Lab staff look at their cultures through an inner door that keeps the gas in. This part is its clear pane.

- The datum is the centre of the chamber's mouth, which is 560 × 600 mm with R70 corners. A silicone lip touches the pane about 10.5 mm outside the mouth, all round.
- Hinges: four silicone bushes, 9 mm across and 5 mm long, at x = 272, y = ±130 and ±160. The hinge pins are at x = 310, 290 mm apart.
- Latch: a 16 mm spigot at x = −262, y = 0, with an O-ring 16 × 1.5 mm that is pushed in from the chamber side. A lip on the latch hooks round the pane's edge, 38.3 mm left of the spigot's axis.
- Measuring port at the centre: a silicone plug, 10.6 mm thick, for a 10 mm hole.
- Inside 37 °C and 90 % humidity; 180 °C when sterilised; wiped with ethanol.
- 1,500 panes a year.

Toughened soda-lime glass stays clear under ethanol and bears the 180 °C cycle. It can't be worked after toughening, so the pane is cut, drilled and ground first.

It measures 600 × 640 mm and laps the mouth by 20 mm, which puts the edge 9.5 mm beyond the sealing lip. Corners of R90 keep that lap constant round the mouth's R70. The left edge ends 0.3 mm short of the latch's lip.

The bushes are made for 5 mm glass. At that thickness the pane weighs 0.377 m² × 0.005 m × 2,500 = 4.7 kg, and alone puts 46 × 310 / 290 = 49 N sideways on each hinge. The hinge holes keep 23.5 mm of glass to the edge, more than four thicknesses.

The latch hole is 18.5 mm, which leaves 1.25 mm for the 1.5 mm O-ring and squeezes it by 17 %. On the chamber side a 20° lead-in opens to 19.4 mm, so the 19 mm ring enters without being cut.

The model, in FreeCAD:

```python
"""Glass door."""

import math

import FreeCAD as App
import Part
from FreeCAD import Vector

ROOM_W = 560
ROOM_H = 600
ROOM_R = 70
GLASS_T, GLASS_LAP = 5, 20
PIVOT_X = 310
PIVOT_PITCH = 290
LEAF_SCREW_X = -38
LEAF_SCREW_PITCH = 30
KNOB_X = -262
SPIGOT_HOLE = 18.5
LEAD_SLOPE = math.tan(math.radians(20))
GLASS_LEAD = 1.2
EYES = [(PIVOT_X, s * PIVOT_PITCH / 2) for s in (-1, 1)]
LEAF_SCREWS = [(x + LEAF_SCREW_X, y + s * LEAF_SCREW_PITCH / 2) for x, y in EYES for s in (-1, 1)]


def lead_in(shape, x, y, bore, mouth, length):
    """Widens the lower mouth of a bore that an O-ring is pushed into."""
    cone = Part.makeCone(bore / 2 + length * LEAD_SLOPE, bore / 2, length, Vector(x, y, mouth))
    return shape.cut(cone)


GLASS_HOLES = [(KNOB_X, 0, SPIGOT_HOLE), (0, 0, 10)] + [(x, y, 9) for x, y in LEAF_SCREWS]

width = ROOM_W + 2 * GLASS_LAP
height = ROOM_H + 2 * GLASS_LAP
part = Part.makeBox(width, height, GLASS_T, Vector(-width / 2, -height / 2, 0))
corners = [e for e in part.Edges if e.BoundBox.ZLength > GLASS_T / 2]
part = part.makeFillet(ROOM_R + GLASS_LAP, corners)
for x, y, d in GLASS_HOLES:
    part = part.cut(Part.makeCylinder(d / 2, GLASS_T + 2, Vector(x, y, -1)))
part = lead_in(part, KNOB_X, 0, SPIGOT_HOLE, 0, GLASS_LEAD)

result = part
Part.show(result)
```
